A motor driver chip on a robot's circuit board gets too hot in still air. Its heat, about 7 W at the peak of 5 A with the chip hot, must go into the chassis floor below.

- The floor is 4 mm aluminium. Its outside runs close over the ground, so nothing may stand out there.
- The board's underside is 13 mm above the floor's inner face.
- A soft insulating pad, 12 mm round and 2 mm thick, 6 W/m K, lies against the board. It must be squeezed to 1.5 mm, without lifting the board.
- The part is fitted before the board and must stay put.
- Each robot has two such chips: 120 a year.

The gap less the squeezed pad leaves 11.5 mm, and that length is the one dimension that counts. The post is turned from 12 mm aluminium bar, the pad's own size, and faced to length.

Over 113 mm² the aluminium adds 0.0115 / (167 × 0.000113) = 0.6 K/W, or 4 K at 7 W. The pad adds 2.2 K/W, so a thicker post would gain little.

An M3 thread, 8.8 mm deep, takes a countersunk screw from under the floor. It pulls the post down flat and leaves nothing outside. The drill stops about 1 mm short of the upper face, so the pad lies on unbroken metal.

The part in build123d (millimetres):

```python
"""Heat post. Stands in paste on a bare spot of the body's floor, and takes a motor driver chip's heat from under the board: 12 K a watt from the chip, 130 C at 5 A."""

import math
from dataclasses import dataclass
from build123d import *

BODY_R = 50
WALL = 4
RIB_TOP = 41
BOARD_PILLAR = 8
BOARD_Z = BOARD_PILLAR - RIB_TOP
HEAT_D = 12
HEAT_PAD = 1.5
PITCHES = {2: 0.4, 2.5: 0.45, 3: 0.5, 4: 0.7, 5: 0.8, 6: 1}
POINT = math.tan(math.radians(31))  # height of a drill's point over its radius


def facing(point, way):
    """A place at the point whose z points that way."""
    return Plane(point, z_dir=way).location


def on_face(points, z, way=1):
    return [facing((x, y, z), (0, 0, way)) for x, y in points]


def half_section(points):
    with BuildSketch(Plane.XZ) as section:
        with BuildLine():
            Polyline(*points, close=True)
        make_face()
    return Plane.XZ * section.sketch_local


@dataclass
class Turned:
    """A turned shape. From the station `start` on, each step is (diameter, station at which it ends) and a
    taper adds its last diameter; 0 inside is solid. Outer corners get a chamfer of `edge`. The piece's z = 0 lies at `start`."""
    start: float
    outside: list
    inside: list = ()
    edge: float = 0.4

    @property
    def length(self):
        return self.outside[-1][1] - self.start

    def z(self, station):
        return station - self.start

    def corners(self, steps):
        points, z = [], 0
        for d, end, *last in steps:
            points += [(d / 2, z), ((last or [d])[0] / 2, self.z(end))]
            z = self.z(end)
        return [p for p, before in zip(points, [None, *points]) if p != before]

    def outline(self):
        ring = [Vector(p) for p in self.corners(self.outside) + self.corners(self.inside or [(0, self.outside[-1][1])])[::-1]]
        points = []
        for a, b, c in zip(ring[-1:] + ring, ring, ring[1:] + ring[:1]):
            size = min(self.edge, 0.35 * (b - a).length, 0.35 * (c - b).length)
            come, go = (b - a).normalized(), (c - b).normalized()
            points += [b - come * size, b + go * size] if b.X > 0 and come.cross(go).Z > 0.9 and size > 0.6 * self.edge else [b]
        return [(p.X, p.Y) for p in points]

    def section(self):
        return half_section(self.outline())


@dataclass
class Holes:
    """Like holes. Each place is a mouth, with z pointing out of the work."""
    places: list
    d: float
    depth: float
    kind: str = "drill"  # or "tap", "ream", "flat"
    through: bool = False
    sink: float = 0  # countersunk for a screw of this size
    seat: tuple = (0, 0)  # counterbore: diameter, depth
    fine: float = 0  # a pitch that isn't coarse
    lead: float = 0  # chamfer at the mouth

    @property
    def pitch(self):
        return self.fine or PITCHES[self.d]

    @property
    def core(self):
        """Diameter of the drill."""
        d = self.d - (self.pitch if self.kind == "tap" else 0.2 * (self.kind == "ream"))
        return round(20 * d) / 20 if d <= 13 else round(4 * d) / 4

    @property
    def drilled(self):
        """Depth of the drill's full diameter."""
        return self.depth + (1.7 * self.pitch if self.kind == "tap" else 0.6 * (self.kind == "ream"))

    @property
    def seats(self):
        """Where the screws' heads bear."""
        return [place * Pos(0, 0, -self.seat[1]) for place in self.places]

    def shape(self):
        r = self.d / 2
        if self.sink:
            points = [(0, 0), (1.12 * self.sink, 0), (r, r - 1.12 * self.sink)]
        elif self.seat[0]:
            points = [(0, 3), (self.seat[0] / 2, 3), (self.seat[0] / 2, -self.seat[1]), (r, -self.seat[1])]
        else:
            points = [(0, 0), (r + self.lead, 0)] + [(r, -self.lead)] * (self.lead > 0)
        points.append((r, -self.depth))
        if self.through or self.kind == "flat":
            points.append((0, -self.depth))
        else:
            if self.kind != "drill":
                points += [(self.core / 2, -self.depth), (self.core / 2, -self.drilled)]
            points.append((0, -self.drilled - POINT * self.core / 2))
        return Solid.revolve(half_section(points).face(), 360, Axis.Z)


def drill(*tables):
    for holes in tables:
        with Locations(*holes.places):
            add(holes.shape(), mode=Mode.SUBTRACT)


HEAT_POST = Turned(WALL - BODY_R, [(HEAT_D, BOARD_Z - HEAT_PAD)])
HEAT_THREAD = Holes(on_face([(0, 0)], 0, -1), 3, 8.8, "tap")

with BuildPart() as post:
    revolve(HEAT_POST.section())
    drill(HEAT_THREAD)

result = post.part
```
